A drone's camera rolls on a small motor, and this arm hangs that motor from a plate above it and limits the roll. With the camera's centre as datum, x right, y back and z up, the plate's underside is at z = 53 with M3 threads at (±7, 45); the motor is 33 mm across, seats at y = 57 facing forward on an axis at x = 10.5, z = 0, and has M3 threads 8 mm to each side and 9.5 mm above and below. A fork turns with it, its rear wall at y = 37 to 39 and 11 mm above and below the axis, from x = -30 to 30 when level; it needs 30° each way and a hard stop before 35°. The 0.19 kg that rolls sees 3 g, outdoors, and 100 are built yearly.

One bent sheet can hold the motor, reach the plate and stop the fork. I use 2.5 mm 5052-H32, which bends without cracking at an inside radius equal to its thickness.

The upright is 24 mm wide, with a 33 mm disc at its lower end that backs the whole motor. A 20 mm foot bends forward under the plate. Taking all the rolling mass at the camera's centre, 3 g gives 5.6 N x 57 mm = 320 N mm, or 13 MPa in the upright.

Two tabs bend forward from its sides, past the fork's rear wall. The roll axis is off centre, so they sit at different heights, with lower edges at z = 19 and 31. Each then meets the fork's upper edge at 33°, beyond the working range and before the limit.

The model, in CadQuery:

```python
"""Gimbal hanger."""

import math
import cadquery as cq

CLEAR = {3: 3.4, 4: 4.5}  # clearance holes
GIMBAL_T = 2
MOUNT_Z = (53, 70, 85.5)
GIMBAL_MOTOR_D = 33
GIMBAL_MOTOR_L = 18
GIMBAL_BASE_HOLES = [(8, 0), (-8, 0), (0, 9.5), (0, -9.5)]
FORK_Y = 37
FORK_H = 22
HANGER_Y = FORK_Y + GIMBAL_T + GIMBAL_MOTOR_L
HANGER_T, HANGER_W, HANGER_FOOT, HANGER_SCREWS = 2.5, 24, 20, [(-7, 45), (7, 45)]
ROLL_X = 10.5  # the roll axis runs through the centre of mass of fork, tilt motor and camera
ROLL_STOP, TAB_XS, TAB_YS, TAB_H = 33, (19.5, -17), (35, 32), 8  # two tabs on the hanger stop the fork
TAB_ZS = [(FORK_H / 2 + abs(x - ROLL_X) * math.sin(math.radians(ROLL_STOP))) / math.cos(math.radians(ROLL_STOP)) for x in TAB_XS]


def bent(sheet, outer, inner, t):
    """A sheet t thick, bent at a radius of t, from the middles of its outer and inner corner edges."""
    return (
        sheet.edges(cq.selectors.NearestToPointSelector(outer)).fillet(2 * t)
        .edges(cq.selectors.NearestToPointSelector(inner)).fillet(t)
    )


t, top, y = HANGER_T, MOUNT_Z[0], HANGER_Y
strip = (
    cq.Workplane("YZ")
    .polyline([(y, 0), (y + t, 0), (y + t, top), (y + t - HANGER_FOOT, top), (y + t - HANGER_FOOT, top - t), (y, top - t)])
    .close()
    .extrude(HANGER_W / 2, both=True)
)
hanger = bent(strip, (0, y + t, top), (0, y, top - t), t)

for x, tip, z in zip(TAB_XS, TAB_YS, TAB_ZS):
    inner = x - math.copysign(t, x)
    tab = (
        cq.Workplane("XY", origin=(0, 0, z))
        .polyline([(x, tip), (x, y + t), (0, y + t), (0, y), (inner, y), (inner, tip)])
        .close()
        .extrude(TAB_H)
    )
    middle = z + TAB_H / 2
    hanger = hanger.union(bent(tab, (x, y + t, middle), (inner, y, middle), t))

motor_plate = cq.Workplane("XZ", origin=(ROLL_X, y + t, 0))
hanger = hanger.union(motor_plate.circle(GIMBAL_MOTOR_D / 2).extrude(t))
hanger = hanger.cut(motor_plate.pushPoints(GIMBAL_BASE_HOLES).circle(CLEAR[3] / 2).extrude(t))
hanger = hanger.cut(
    cq.Workplane("XY", origin=(0, 0, top)).pushPoints(HANGER_SCREWS).circle(CLEAR[3] / 2).extrude(-t)
)

result = hanger
```
